The foot of a robot's leg is set to the slope of a car seat by hand and must then stay put. This part squeezes the foot's nylon fork onto the leg's steel plate.

Distances are from the fork's near face:
- A 0.5 mm wave washer lies on that face.
- Near cheek to 4.1 mm, gap to 6.9 mm, then the far cheek. The plate in the gap is 2.66 mm thick and has a 5.1 mm hole; it turns on this part.
- An M5 threaded insert fills the far cheek from 8.2 to 14 mm.
- The joint must hold 0.25 N m (half of 55 N, 9 mm off centre).
- Fingers tighten it; a 10 mm spanner should fit if they cannot.
- Each robot has two, which makes 400 a year.

Screw, pivot pin and grip can be one turned piece, so nothing works loose between them. Aluminium 6061 is light and easy to turn, and it runs in a brass insert.

The 5 mm shank is 15 mm long. Its first 7.4 mm stay plain, through washer, near cheek and leg plate, so the steel plate turns on a smooth pin and not on a thread. M5 follows for 7.6 mm, fills the insert and ends 0.5 mm beyond it.

An 11 mm neck forms the shoulder on the wave washer. Two flats, 9.9 mm apart and 7 mm long, take the spanner. Behind it is a 17 mm rim for the fingers, knurled, and a domed end.

About 0.3 N m by hand gives some 300 N on an M5. On two faces about 6 mm out, with a friction of 0.2, that holds 0.7 N m. Red anodising marks it as a part to be touched.

The model, in CadQuery:

```python
"""Ankle knob. Z = 0 is the shoulder, 0.5 mm before the fork's near face, and the shank points to +Z. The thread and the rim's knurl are not modelled."""

import cadquery as cq

FORK = (11, 19, 21)
FORK_BOSS = (12, 3)
ANKLE_D = 5
KNOB_FLATS = (9.9, 7)
ANKLE_WASHER = (10, 5.3, 0.5)  # a DIN 137 wave washer keeps the fork shut as the nylon settles

ANKLE_TIP, ANKLE_KNURL = ANKLE_WASHER[2] + FORK[0] + FORK_BOSS[1] + 0.5, (-13.5, -10)
ANKLE_KNOB = [(0, ANKLE_TIP), (ANKLE_D / 2 - 0.6, ANKLE_TIP), (ANKLE_D / 2, ANKLE_TIP - 0.6), (ANKLE_D / 2, 0), (5.5, 0), (5.5, -8), (8.5, ANKLE_KNURL[1]), (8.5, ANKLE_KNURL[0]), (6.2, -15), (6.2, -22), (0, -22)]

# (radius, height) half section, with the rim and the end of the grip rounded
half_section = (
    cq.Sketch()
    .polygon([*ANKLE_KNOB, ANKLE_KNOB[0]])
    .vertices(">X")
    .fillet(1)
    .reset()
    .vertices(cq.selectors.NearestToPointSelector((6.2, -22, 0)))
    .fillet(5)
    .reset()
)

# for a spanner
flats = (
    cq.Workplane("XY", origin=(0, 0, -KNOB_FLATS[1]))
    .rarray(1, 2 * KNOB_FLATS[0], 1, 2)
    .box(2 * KNOB_FLATS[0], *KNOB_FLATS, centered=(True, True, False))
)

result = (
    cq.Workplane("XZ")
    .placeSketch(half_section)
    .revolve(360, (0, 0, 0), (0, 1, 0))
    .cut(flats)
)
```
